The gear selector dial on the front of our lathe's gearbox needs a small blank label plate beside it, light in colour so that a marking stands out.

Take the dial's axis as datum. The plate goes on the flat, painted iron cover, below and to the left of the dial. It may use the area from 12 to 62 mm left of the axis and from 67 to 103 mm below it; the dial's rim lies above, and a sunk screw head below. The cover holds back the gearbox oil, so do not drill it.

Nothing loads the plate, but it gets coolant, chips and wiping with oily rags. We build 300 lathes a year.

This is a flat label without load, in a wet place, on a cover that must not be drilled.

It is laser-cut from 1.5 mm aluminium sheet, 5052-H32, which does not rust under coolant. At 300 a year a cutting program is enough and no punch tool has to be paid for. White powder coating gives the light ground for a marking.

The plate measures 36 x 18 mm and fits the free area with room on every side. It has no screw holes: it is glued on over its whole back, 36 x 18 = 648 mm², which is ample for a plate of a few grams and leaves the oil-tight cover whole. The corners are rounded to 2 mm, so a cleaning rag does not catch on them.

CAD program (build123d, mm):

```python
"""Index plate.

The origin lies in the middle of the glued back, with x to the right, y up and z out from the cover.
On the cover this point is 37 mm left of the dial's axis and 79 mm below it.
"""

from build123d import *

RIGHT = (1, 0, 0)
REAR = (0, 1, 0)
UP = (0, 0, 1)
ADD, CUT = Mode.ADD, Mode.SUBTRACT


def about(middle, size):
    return middle - size / 2, middle + size / 2


def grid(us, vs):
    return [(u, v) for u in us for v in vs]


def size(span):
    return span[1] - span[0]


CLEAR = {3: 3.4, 4: 4.5, 5: 5.5, 6: 6.6, 8: 9, 10: 11, 12: 13.5, 16: 17.5}
PLATE = 1.5


def plane(axis, at):
    return {"x": Plane.YZ.offset(at), "y": Plane.XZ.offset(-at), "z": Plane.XY.offset(at)}[axis]


def outline(points):
    """A polygon; a third number rounds that corner."""
    with BuildSketch() as sketch:
        Polygon(*[p[:2] for p in points], align=None)
        for u, v, radius in (p for p in points if len(p) == 3):
            fillet(sketch.vertices().sort_by_distance((u, v, 0))[0], radius)
    return sketch.sketch


def push(sketch, axis, span, mode=ADD):
    extrude(plane(axis, min(span)) * sketch, amount=abs(size(span)), dir={"x": RIGHT, "y": REAR, "z": UP}[axis], mode=mode)


def prism(axis, span, points, mode=ADD):
    push(outline(points), axis, span, mode)


def pad(axis, span, us, vs, radius=0, mode=ADD):
    prism(axis, span, corners(us, vs, radius), mode)


def corners(us, vs, radius=0):
    return [(u, v, radius) if radius else (u, v) for u, v in ((us[0], vs[0]), (us[1], vs[0]), (us[1], vs[1]), (us[0], vs[1]))]


def boss(axis, span, spots, d, mode=ADD):
    with BuildSketch() as sketch:
        with Locations(*spots):
            Circle(d / 2)
    push(sketch.sketch, axis, span, mode)


def drill(axis, span, spots, d):
    boss(axis, span, spots, d, CUT)


def plate_screws(wide, high):
    return grid(about(0, wide - 14), about(0, high - 14))


wide = 36
high = 18
screwed = False

with BuildPart() as plate:
    pad("z", (0, PLATE), about(0, wide), about(0, high), 2)
    if screwed:
        drill("z", (0, PLATE), plate_screws(wide, high), CLEAR[4])

result = plate.part
```
